Two syringe barrels, 6 to 35 mm across, lie on this block at y ±18.5, flanges against its left face. Origin: the drive screw's axis in that face; x right, y back, z up, in mm.

The 8 mm screw enters here and runs in a 19 x 6 ball bearing from x 4.5. At motor stall it pulls left with 235 N; a hand on the pusher can reverse the pull. Its pulley, 22 across with the belt, spans x 16.5 to 32.5, and the screw ends at x 37. The 6 mm belt comes from below and must slip off over that end.

Two 6 mm rods enter 10 mm at y ±31. M4 screws hold the block from below, z -11, at (15/44, ±28.5). Clamps close at z 15.5; their posts rise at (15, ±39) in 8 mm guides seated 20.5 deep. Splashes, ethanol. 1,200 yearly.

Barrel flanges push this block right and the screw pulls it left, so the thrust closes inside one piece. I mill it from 6061 bar and anodise it. A casting would need a tool, and the bores would still be machined.

Two 120 degree grooves, 24 mm wide, centre every barrel. A 35 mm barrel touches 8.75 mm either side of the middle, well inside the flanks.

The bearing is pressed in from the right, through a 19.2 mm bore, against a shoulder on the screw's pulling side. A 16 mm relief keeps the shoulder off the inner ring. A retaining ring in a 20 mm groove holds the bearing when the pull reverses.

The pulley's pocket is open below and ends at x 46. That leaves 9 mm beyond the screw, so the 6 mm belt slips off. It narrows from 25 to 16 mm towards the top, which keeps 2 mm of metal under the grooves.

The part in OpenSCAD (millimetres):

```openscad
// Holder.

$fn = 96;
eps = 0.01;

AXIS_H = 11;
BLOCK_W = 90;
BLOCK_R = 3;
HOLDER_L = 51;
HOLDER_TOP = 15.5;
ROD_D = 6;
ROD_Y = 31;
ROD_IN = 10;
ROD_SEAT = 11;
ROD_CHAMFER = 0.4;
BUSH_D = 8;
HOLDER_WAY = 8.4;
BEARING_FIT = 0.01;
// ball bearing 626, pressed into the holder
THRUST_D = 19;
THRUST_W = 6;
THRUST_X = 4.5;
THRUST_RELIEF = 16;
CIRCLIP_D = 20;
CIRCLIP_GROOVE = 1.1;
CIRCLIP_ROOM = 3.5;
CIRCLIP_X = THRUST_X + THRUST_W;
PLUG_D = 19.2;
// the pulley's room; the belt slips off past the screw's tip
POCKET_L = 32;
POCKET_W = 25;
POCKET_R = 4.5;
POCKET_X = CIRCLIP_X + CIRCLIP_ROOM + POCKET_L / 2;
POCKET_STEPS = [[POCKET_W, 9], [16, 12.2]];  // width and height
HOLDER_SCREWS = [for (x = [15, 44], y = [-28.5, 28.5]) [x, y]];
HOLDER_LOCKS = [for (y = [-ROD_Y, ROD_Y]) [ROD_IN / 2, y]];  // set screws under the rods
BLOCK_TAP = 12;
// takes syringe barrels of 1 to 60 ml, 6 to 35 across
VEE_Y = 18.5;
VEE_W = 24;
VEE_ANGLE = 120;
VEE_SLOPE = tan(90 - VEE_ANGLE / 2);
CLAMP_X = 15;
POST_Y = 39;
GUIDE_SEAT = 20.5;
POST_WAY = 6.5;

POSTS = [[CLAMP_X, -POST_Y], [CLAMP_X, POST_Y]];
RODS = [[-ROD_Y, 0], [ROD_Y, 0]];

// Turns a profile in y and z, and its height, to run along x.
module along_x() {
    rotate([90, 0, 90]) children();
}

// Cylinders along z, from start to end.
module round_bar(d, start, end, at = [[0, 0]]) {
    for (p = at)
        translate([p[0], p[1], start])
            cylinder(d = d, h = end - start);
}

module block(length, width, under, top) {
    along_x()
        linear_extrude(length)
            hull() {
                translate([-width / 2, -under])
                    square([width, under]);
                for (side = [-1, 1])
                    translate([side * (width / 2 - BLOCK_R), top - BLOCK_R])
                        circle(BLOCK_R);
            }
}

module vees() {
    half = VEE_W / 2;
    along_x()
        translate([0, 0, -eps])
            linear_extrude(HOLDER_L + 2 * eps)
                for (y = [-VEE_Y, VEE_Y])
                    translate([y, HOLDER_TOP])
                        polygon([
                            [-half - eps, eps * VEE_SLOPE],
                            [0, -half * VEE_SLOPE],
                            [half + eps, eps * VEE_SLOPE]
                        ]);
}

module rod_seats() {
    along_x() {
        round_bar(ROD_D, -eps, ROD_SEAT, RODS);
        for (p = RODS)
            translate([p[0], p[1], -eps])
                cylinder(r1 = ROD_D / 2 + ROD_CHAMFER + eps,
                         r2 = ROD_D / 2 - eps,
                         h = ROD_CHAMFER + 2 * eps);
    }
}

module screw_way() {
    along_x() {
        round_bar(HOLDER_WAY, -eps, POCKET_X);
        round_bar(THRUST_RELIEF, THRUST_X - 1, POCKET_X);
        round_bar(THRUST_D - BEARING_FIT, THRUST_X, POCKET_X);
        round_bar(CIRCLIP_D, CIRCLIP_X, CIRCLIP_X + CIRCLIP_GROOVE);
        round_bar(PLUG_D, POCKET_X, HOLDER_L + eps);
    }
}

module pocket() {
    for (step = POCKET_STEPS)
        translate([POCKET_X, 0, -AXIS_H - eps])
            linear_extrude(AXIS_H + step[1] + eps)
                offset(r = POCKET_R)
                    square([POCKET_L - 2 * POCKET_R, step[0] - 2 * POCKET_R], center = true);
}

difference() {
    block(HOLDER_L, BLOCK_W, AXIS_H, HOLDER_TOP);
    vees();
    rod_seats();
    round_bar(3, -AXIS_H - eps, 0, HOLDER_LOCKS);
    screw_way();
    pocket();
    round_bar(POST_WAY, -AXIS_H - eps, HOLDER_TOP + eps, POSTS);
    round_bar(BUSH_D, -AXIS_H - eps, GUIDE_SEAT + 0.5 - AXIS_H, POSTS);
    round_bar(4, -AXIS_H - eps, BLOCK_TAP - AXIS_H, HOLDER_SCREWS);
}
```
